- 2,400 a year, two to each foot on one side of a welded track bed.
- Job: stiffen the foot's shelf against the upward push of its jack screws.
- Datum: the beam's wall, and the shelf's top face.
- Shelf: 16 thick, reaching 130 out from the wall and 260 long.
- Back plate: 12 thick and 56 high, flat on the wall over the shelf's whole length.
- Two M16 jack screws stand 90 out from the wall, 65 either side of the foot's middle; spanners must get round their nuts. The gussets stand 115 either side of the middle.
- Worst load: 10 kN up on one foot, through the jack screws.
- Painted with the bed.

The 10 kN acts 90 mm from the wall, which is 78 mm from the back plate's face, so the pair of gussets sees 780 N m at its root. With 10 mm plate and the full 56 mm of height, two gussets have a section modulus of 2 × 10 × 56² / 6 = 10,450 mm³. That gives 75 MPa even if the shelf's own help is ignored, which is well inside S235.

The bending falls to nothing at the jack screws, so the top edge slopes from 56 mm down to an 8 mm toe. The toe ends 120 mm from the wall, 10 mm short of the shelf's edge, which leaves room to weld round it. The gusset starts at 12 mm, on the back plate's face.

It is a flat shape with five straight edges, laser-cut and welded to shelf and back plate.

The part in FreeCAD (millimetres):

```python
"""Foot gusset. x = 0 is the beam's wall."""

import FreeCAD as App
import Part
from FreeCAD import Vector

GUSSET_W = 120
GUSSET_H = 56
GUSSET_T = 10
GUSSET_TOE = 8
BACK_T = 12  # on the rack's side the gussets stand on a back plate, which is welded up to the rack's seat

points = [
    (BACK_T, 0),
    (GUSSET_W, 0),
    (GUSSET_W, GUSSET_TOE),
    (BACK_T + GUSSET_TOE, GUSSET_H),
    (BACK_T, GUSSET_H),
]
corners = [Vector(x, y, -GUSSET_T / 2) for x, y in points]
outline = Part.Face(Part.makePolygon(corners + corners[:1]))
gusset = outline.extrude(Vector(0, 0, GUSSET_T))

result = gusset
Part.show(result)
```
